We need the upper structure of a hand juice press: it holds the strainer cup over the bowl and takes the hinge's pull. Measure from its rear face, the centreline and the base's top.

- Cup: 100 mm body on an axis 83 mm forward, hung by a 111 mm rim, reaching 64.5 mm below the deck's top.
- Bowl: same axis, 124 mm across, 89.5 mm high, taken out sideways.
- Two 20 mm posts, 153 mm tall, M5 thread in the top, at 149.5 mm, ±52 mm.
- Hinge bracket: feet from 5 to 22 mm forward, 76 mm across, 4.3 mm holes at 13.5 mm, ±20.5 and ±31 mm.
- Base: 4.3 mm holes at 11 mm, 0 and ±25 mm.

At full effort the cup pushes down with 772 N and the bracket pulls up with 572 N. Juice and detergent get on it. 30,000 a year.

Cup and bowl stacked need 64.5 + 89.5 = 154 mm, so the deck's top stands at 155 mm. The posts then fit under 2 mm sheet.

Hinge pull and cup load meet in the deck. I bend wall and deck from one piece of 2 mm S235, so there is no joint next to the bracket. It is stamped, folded and powder-coated.

The cup's opening is 101 mm, 0.5 mm clear all round. In a deck 130 mm wide it leaves strips of 14.5 mm. Flat, the two have a section modulus of 19 mm³; side flanges 9 mm deep raise that to about 79. The front flange is as deep.

The wall's side flanges are only 8 mm deep, which leaves 131.5 mm to the posts for the 124 mm bowl. They are mitred to the deck's flanges with a small gap. At the bottom a flange turns forward, and a 68 mm tongue on it reaches 19 mm forward for the three base holes.

CAD program (CadQuery, mm):

```python
"""Frame."""

import cadquery as cq

SHEET = 2
DECK_L, DECK_W, FRAME_H, FLANGE, WALL_FLANGE = 158.5, 130, 155, 9, 8
LIP_W = 100  # the deck's front flange
SEAM, CORNER_R = 0.4, 1.5  # gap where two flanges meet; radius of a flange's free corner
SOLE_L, SOLE_W, SOLE_RIVETS = 19, 68, [(11, y) for y in (-25, 0, 25)]  # the wall's foot flange
POSTS = [(149.5, y) for y in (-52, 52)]
SCREW_HOLE = 5.5
CUP_X, CUP_D = 83, 100
DECK_HOLE = CUP_D + 1
BRACKET_RIVETS = [(13.5, y) for y in (-31, -20.5, 20.5, 31)]
RIVET_HOLE = 4.3

# a bend has radius SHEET inside and edge outside
mid, edge, side = SHEET / 2, 2 * SHEET, DECK_W / 2

# foot flange, wall and deck
frame = (
    cq.Workplane("XZ")
    .moveTo(FLANGE, 0)
    .lineTo(edge, 0)
    .tangentArcPoint((-edge, edge))
    .lineTo(0, FRAME_H - edge)
    .tangentArcPoint((edge, edge))
    .lineTo(DECK_L, FRAME_H)
    .lineTo(DECK_L, FRAME_H - SHEET)
    .lineTo(edge, FRAME_H - SHEET)
    .tangentArcPoint((-SHEET, -SHEET))
    .lineTo(SHEET, edge)
    .tangentArcPoint((SHEET, -SHEET))
    .lineTo(FLANGE, SHEET)
    .close()
    .extrude(side - edge, both=True)
)

# tongue for the base rivets
tongue = (
    cq.Workplane("XY", origin=(FLANGE, 0, 0))
    .box(SOLE_L - FLANGE, SOLE_W, SHEET, centered=(False, True, False))
    .edges("|Z and >X")
    .fillet(4)
)

# front flange
lip = (
    cq.Workplane("XZ")
    .moveTo(CUP_X, FRAME_H)
    .lineTo(DECK_L, FRAME_H)
    .tangentArcPoint((edge, -edge))
    .lineTo(DECK_L + edge, FRAME_H - FLANGE)
    .lineTo(DECK_L + SHEET, FRAME_H - FLANGE)
    .lineTo(DECK_L + SHEET, FRAME_H - edge)
    .tangentArcPoint((-SHEET, SHEET))
    .lineTo(CUP_X, FRAME_H - SHEET)
    .close()
    .extrude(LIP_W / 2, both=True)
    .edges("|X")
    .edges("<Z")
    .fillet(CORNER_R)
)

# the deck's side flanges
deck_flanges = (
    cq.Workplane("YZ", origin=(edge, 0, 0))
    .moveTo(-side, FRAME_H - FLANGE)
    .lineTo(-side, FRAME_H - edge)
    .tangentArcPoint((edge, edge))
    .lineTo(side - edge, FRAME_H)
    .tangentArcPoint((edge, -edge))
    .lineTo(side, FRAME_H - FLANGE)
    .lineTo(side - SHEET, FRAME_H - FLANGE)
    .lineTo(side - SHEET, FRAME_H - edge)
    .tangentArcPoint((-SHEET, SHEET))
    .lineTo(edge - side, FRAME_H - SHEET)
    .tangentArcPoint((-SHEET, -SHEET))
    .lineTo(SHEET - side, FRAME_H - FLANGE)
    .close()
    .extrude(DECK_L - edge)
    .edges("|Y and >X")
    .edges("<Z")
    .fillet(CORNER_R)
)

# the wall's side flanges
wall_flanges = (
    cq.Workplane("XY", origin=(0, 0, edge))
    .moveTo(WALL_FLANGE, -side)
    .lineTo(edge, -side)
    .tangentArcPoint((-edge, edge))
    .lineTo(0, side - edge)
    .tangentArcPoint((edge, edge))
    .lineTo(WALL_FLANGE, side)
    .lineTo(WALL_FLANGE, side - SHEET)
    .lineTo(edge, side - SHEET)
    .tangentArcPoint((-SHEET, -SHEET))
    .lineTo(SHEET, edge - side)
    .tangentArcPoint((SHEET, -SHEET))
    .lineTo(WALL_FLANGE, SHEET - side)
    .close()
    .extrude(FRAME_H - 2 * edge)
)

# they reach down to the base
flange_feet = (
    cq.Workplane("XY", origin=(0, 0, SEAM))
    .pushPoints([(edge, y) for y in (mid - side, side - mid)])
    .box(WALL_FLANGE - edge, SHEET, edge, centered=(False, True, False))
)

# mitres
mitres = (
    cq.Workplane("XZ")
    .polyline([
        (edge, FRAME_H - edge + SEAM),
        (edge - SEAM, FRAME_H - edge),
        (FLANGE, FRAME_H - FLANGE - SEAM),
        (FLANGE + SEAM, FRAME_H - FLANGE),
    ])
    .close()
    .extrude(side, both=True)
)

deck_holes = (
    cq.Workplane("XY", origin=(0, 0, FRAME_H))
    .pushPoints([(CUP_X, 0)])
    .circle(DECK_HOLE / 2)
    .pushPoints(POSTS)
    .circle(SCREW_HOLE / 2)
    .pushPoints(BRACKET_RIVETS)
    .circle(RIVET_HOLE / 2)
    .extrude(-SHEET)
)
sole_holes = cq.Workplane("XY").pushPoints(SOLE_RIVETS).circle(RIVET_HOLE / 2).extrude(SHEET)

result = (
    frame.union(tongue)
    .union(lip)
    .union(deck_flanges)
    .union(wall_flanges)
    .union(flange_feet)
    .cut(mitres)
    .cut(deck_holes)
    .cut(sole_holes)
)
```
